Two equal pins join a lifting boom to its column: one is the boom's pivot, the other holds the levelling rod above it.

Both sit in 25 mm reamed holes through two cheeks, each 12 thick, with inner faces 60 either side of the middle. Once the pins are in, flat side plates close the holes from outside, 144 apart.

On the pivot pin run two needle bearings without inner rings, 30 long, centred 42 either side of the middle. They carry up to 13 kN together, or 7 kN and a twist of 1.05 kN m with the forearm across, and rock through 60 degrees. On the other pin a rod end 31 wide pulls at the middle with up to 10 kN.

For service the pins must come out from one side, with nothing to grip but their ends. 120 a year.

Needles that roll straight on the pin need a hard, ground surface, so it is cut from hardened shaft of 25 diameter. Only the ends are worked: faced, chamfered by 1 and tapped.

On the rod's pin, half of 10 kN at 58 mm on 1534 mm³ is about 190 MPa, modest for this steel. With the forearm across, the boom's pin sees about 11.5 kN x 24 mm, or 180 MPa. One pin serves both places.

The side plates keep it in, so it needs no grooves or heads. A length of 143 between plates 144 apart leaves 1 mm, and the plates seat on the cheeks rather than on the pin.

An M8 thread, 22 deep, in each end takes a screw to draw the pin out.

The model, in FreeCAD:

```python
"""Column pin."""

import math
import FreeCAD as App
import Part
from FreeCAD import Vector

SIDES = (-1, 1)
PITCH = {8: 1.25}
CORE = {8: 6.8}
LEAD = 0.5  # lead-in chamfer of bores, pins and spigots
FORK_PLAY = 1


def tapped(point, along, size, length):
    """Thread of that length; it is drilled three pitches deeper and ends in the drill's point."""
    core = CORE[size]
    depth = length + math.ceil(3 * PITCH[size])
    thread = Part.makeCylinder(size / 2, length, point, along)
    drilling = Part.makeCylinder(core / 2, depth, point, along)
    tip = Part.makeCone(core / 2, 0, 0.3 * core, point + along * depth, along)
    return thread.multiFuse([drilling, tip])


CHEEK_Y, CHEEK_T, PIN_D = 60, 12, 25
SIDE_Y = CHEEK_Y + CHEEK_T
COLUMN_PIN = (PIN_D, 2 * SIDE_Y - FORK_PLAY, 8)

d, length, thread_size = COLUMN_PIN

piece = Part.makeCylinder(d / 2, length, Vector(0, 0, -length / 2))
rims = [e for e in piece.Edges if isinstance(e.Curve, Part.Circle)]
piece = piece.makeChamfer(2 * LEAD, rims)

for s in SIDES:
    piece = piece.cut(tapped(Vector(0, 0, s * length / 2), Vector(0, 0, -s), thread_size, 22))

result = piece
Part.show(result)
```
